We need a bracket piece that ties a servo's square mounting plate to a rail above and beside it.

Heights are from the plate's lower edge, depths from its outer face. The plate is 101.6 mm square. Two No. 10 bolts go through it at heights of 8.3 and 93.3 mm, 8.3 mm in from its side edge. Between them a rope guard with a 9 mm foot stands on the outer face, 13.7 mm in, at 56.8 mm, and a screw's 9.2 mm head 9.8 mm in, at 46.8 mm. The servo's body fills the space behind the plate, out to its side edge.

The rail's flat underside lies 8 to 25 mm outside that edge. It starts at a height of 130 mm and a depth of 2 mm, and falls 8° toward the rear for 96 mm. It has three 4.1 mm rivet holes, 16 mm outside the plate's edge, at 13.5, 29.5 and 45.5 mm along the slope from its front end.

The servo weighs 1.23 kg and sees 3.8 g, so take 46 N in any direction at mid-height of the plate. Another bracket takes the cable's pull. 500 a year, for inside an airframe.

At this number, laser and brake need no tooling. I take 2 mm 5052-H32, which folds without cracking at a 3 mm inside radius, and paint it.

The web stands upright, 3 mm outside the plate's edge. Two tabs fold onto the plate's outer face, one for each bolt, and the gap between them leaves the rope guard and the screw's head free. At the top a 50 mm seat folds outward along a line that falls 8°, under the rail, with three 4.1 mm holes for rivets.

Beside the plate a 16 mm strip is enough, 14.7 mm between the tabs. From a height of 86 mm the web widens at 41° to meet the seat. Its critical section is just above the upper tab, where it's 32 mm wide. The plate's middle lies 75 mm from it, so the worst pull gives 46 × 75 / 21 = 164 MPa, against a yield of about 190. That holds for the servo's weight, not for the cable's pull. Small reliefs at the tabs keep the bends from tearing.

The part in build123d (millimetres):

```python
"""Gusset. x runs to the rear from the plate's inner face, 3.2 mm behind its outer face; y runs up from the plate's lower edge, and z from the web's far face toward the plate."""

import math
from build123d import *

def polar(radius, angle):
    return Vector(radius, 0).rotate(Axis.Z, angle)


PLATE = 101.6
PLATE_T = 3.2
MOUNT_SQUARE = 85  # spacing of the No. 10-32 mounting bolts
MOUNT_HOLE = 5.1  # clearance for AN3 (No. 10) bolts
SHEET_T, BEND_R, SHEET_CORNER = 2, 3, 1.5
WEB_Y = PLATE / 2 + BEND_R + SHEET_T  # from the plate's middle to the web's far face
RAIL_FOOT, RAIL_TILT = Vector(-1.2, 130), 8
SEAT_W, SEAT_FROM, SEAT_TO = 22, 4.5, 54.5  # the flanges that are riveted together
RIVET_HOLE = 4.1
RIVET_OUT = 13
RIVETS = 3
RIVET_PITCH = 16
RIVETS_ALONG = [(SEAT_FROM + SEAT_TO) / 2 + RIVET_PITCH * (k - (RIVETS - 1) / 2) for k in range(RIVETS)]
GUSSET_TOP, GUSSET_SLOPE = 102, 41
GUSSET_STRIP = 16
GUSSET_TABS = [(0, 16.4, 19.3), (76, GUSSET_TOP, 23)]  # from and to in height, and reach from the web's far face
GUSSET_RELIEF = 1.5
GUSSET_BOLTS = [(PLATE - MOUNT_SQUARE) / 2, (PLATE + MOUNT_SQUARE) / 2]


def rounded_polygon(corners):
    """A sketch through (x, y, radius) corners."""
    with BuildSketch() as sketch:
        Polygon(*[corner[:2] for corner in corners], align=None)
        for x, y, radius in corners:
            if radius:
                fillet(sketch.vertices().sort_by_distance((x, y, 0))[0], radius)
    return sketch.sketch


BEND_OUT = BEND_R + SHEET_T
TAB_BEND_X = BEND_R - PLATE_T


def on_rail(along, up):
    return RAIL_FOOT + Vector(along, up).rotate(Axis.Z, -RAIL_TILT)


def flange(start, angle, width, reach, side, holes=(), hole=0):
    """A square bend and its flange, on the web's edge that runs from start at angle, with the web on its right. It folds to side (1 or -1 in z), as far as reach from the web's other face. holes: (along, reach)."""
    inside = SHEET_T / 2 + side * (SHEET_T / 2 + BEND_R)
    far = SHEET_T / 2 + side * (reach - SHEET_T / 2)
    edge = Plane(start, x_dir=polar(1, angle + 90), z_dir=polar(1, angle))
    with BuildPart() as part:
        with BuildSketch(edge):
            with Locations((0, inside)):
                Circle(BEND_OUT)
                Circle(BEND_R, mode=Mode.SUBTRACT)
                Rectangle(BEND_OUT, BEND_OUT, align=(Align.MIN, Align.MAX if side > 0 else Align.MIN), mode=Mode.INTERSECT)
            with Locations((BEND_R + SHEET_T / 2, (inside + far) / 2)):
                Rectangle(SHEET_T, abs(far - inside))
        extrude(amount=width)
        fillet(part.faces().sort_by(Axis.Z)[-(side > 0)].edges().sort_by(SortBy.LENGTH)[:2], SHEET_CORNER)
        for along, out in holes:
            with Locations(edge * Location((BEND_R, SHEET_T / 2 + side * (out - SHEET_T / 2), along), (0, 90, 0))):
                Cylinder(hole / 2, 2 * BEND_OUT, mode=Mode.SUBTRACT)
    return part.part


def gusset_web():
    """Corners of the gusset's web between its bends, with their radii."""
    left, right = on_rail(SEAT_FROM, -BEND_OUT), on_rail(SEAT_TO, -BEND_OUT)
    knee = right.Y - (right.X - GUSSET_STRIP) * math.tan(math.radians(GUSSET_SLOPE))
    (foot, low, _), (high, top, _) = GUSSET_TABS
    relief = TAB_BEND_X + GUSSET_RELIEF
    return [(TAB_BEND_X, foot, 0), (GUSSET_STRIP, foot, 4), (GUSSET_STRIP, knee, 10), (right.X, right.Y, 0), (left.X, left.Y, 0), (left.X, top, 2.5),
            (TAB_BEND_X, top, 0), (TAB_BEND_X, high, 0), (relief, high, 1), (relief, low, 1), (TAB_BEND_X, low, 0)]


def gusset_flanges():
    """The two tabs for the base plate, then the seat for the rail."""
    tabs = [(Vector(TAB_BEND_X, low), 90, high - low, reach, 1, [(bolt - low, WEB_Y - MOUNT_SQUARE / 2)], MOUNT_HOLE) for (low, high, reach), bolt in zip(GUSSET_TABS, GUSSET_BOLTS)]
    return [*tabs, (on_rail(SEAT_FROM, -BEND_OUT), -RAIL_TILT, SEAT_TO - SEAT_FROM, SEAT_W, -1, [(along - SEAT_FROM, RIVET_OUT) for along in RIVETS_ALONG], RIVET_HOLE)]


web, flanges = rounded_polygon(gusset_web()), [flange(*sizes) for sizes in gusset_flanges()]
with BuildPart() as gusset:
    extrude(web, SHEET_T, dir=(0, 0, 1))
    add(flanges)

result = gusset.part
```
